Inside a tube joint, this loose part passes the nut's push to the flared end of a plastic tube and keeps the tube from pulling out. Distances are from the nut's end wall, with the joint tight.

1. It slides on a tube of 25.4 ±0.2 mm, in a chamber 31.3 in diameter.
2. The end wall is flat from 30.3 in to 27.6 diameter. Inside that it rises 0.24 as a cone, 70° from the axis.
3. The flare's shoulder is 1.45 thick and lies on a nose with a 70° cone, whose tip is 23.8 in diameter and 10.65 away.
4. From first touch to tight, the nut moves 0.7.
5. It carries about 950 N, and 1,350 N if overtightened. The tube pulls with about 300 N.
6. A fitter working in a cabinet must not be able to put it in the wrong way round.
7. Acid splashes, 120 °C; 20,000 a year.

The shoulder needs 1.45 / sin 70° = 1.54 mm along the axis, less the 0.7 of travel. With a cone 27.6 wide at its mouth, that puts the pressing end 10.5 from the end wall, so the ring is 10.5 long.

Both ends carry the same 70° cone. One presses the flare, the other sits on the nut's raised rim, and either way round is right. The cone's edges are rounded to 0.4 so that they do not cut the tube.

The bore is 25.9 at the cones and 25.8 in the middle, which passes the largest tube but not its flare. The outside is 30.6, loose in the chamber.

I mould it in PVDF, which stands most acid splashes and is stiffer than the tube. Splashes of hot concentrated sulphuric acid are to be tested. At 1,350 N its 203 mm² section behind the cone carries 6.7 MPa. The mould parts at mid-length, with 0.5° draft both ways. A flat 0.3 deep keeps the gate's scar off the chamber wall.

The part in CadQuery (millimetres):

```python
"""Grip ring. Alike at both ends; a cone with rounded edges presses the flare onto the nose's cone.

The origin is on the axis at mid-length, 5.25 from the nut's end wall; z runs along the tube.
"""

from math import radians, tan
import cadquery as cq

CORE_DRAFT, DRAFT = 0.5, 1
CORE_SLOPE, SLOPE = tan(radians(CORE_DRAFT)), tan(radians(DRAFT))
TUBE_D = 25.4
CONE_ANGLE = 70  # of the two cones that hold the flare; blunt, so that they do not curl the nose in
CONE_SLOPE = tan(radians(CONE_ANGLE))
CHAMBER_D = 31.3
GRIP_D, GRIP_L = CHAMBER_D - 0.7, 10.5
GRIP_BORE, GRIP_CONE_D, GRIP_R, GRIP_EDGE = TUBE_D + 0.5, 27.6, 0.4, 0.2  # slides on the 25.4 tube
GATE_FLAT = 0.3  # keeps the gate's scar off the nut

half = GRIP_L / 2
outer = GRIP_D / 2 - (half - GRIP_EDGE) * CORE_SLOPE
cone = (GRIP_CONE_D / 2, half), (GRIP_BORE / 2, half - (GRIP_CONE_D - GRIP_BORE) / 2 / CONE_SLOPE)
bore = (GRIP_BORE / 2 - half * CORE_SLOPE, 0)
outline = (
    cq.Sketch()
    .polygon([bore, (GRIP_D / 2, 0), (outer, half - GRIP_EDGE), (outer - GRIP_EDGE, half), *cone, bore])
    .vertices(
        cq.selectors.NearestToPointSelector((*cone[0], 0))
        + cq.selectors.NearestToPointSelector((*cone[1], 0))
    )
    .fillet(GRIP_R)
)
flat = GATE_FLAT - GRIP_D / 2
gate = (
    cq.Workplane("XZ")
    .polyline([(flat, 0), (flat + half * SLOPE, half), (-GRIP_D, half), (-GRIP_D, 0)])
    .close()
    .extrude(GRIP_D / 2, both=True)
)
ring = (
    cq.Workplane("XZ")
    .placeSketch(outline)
    .revolve(360, (0, 0, 0), (0, 1, 0))
    .cut(gate)
    .mirror("XY", union=True)
)

result = ring
```
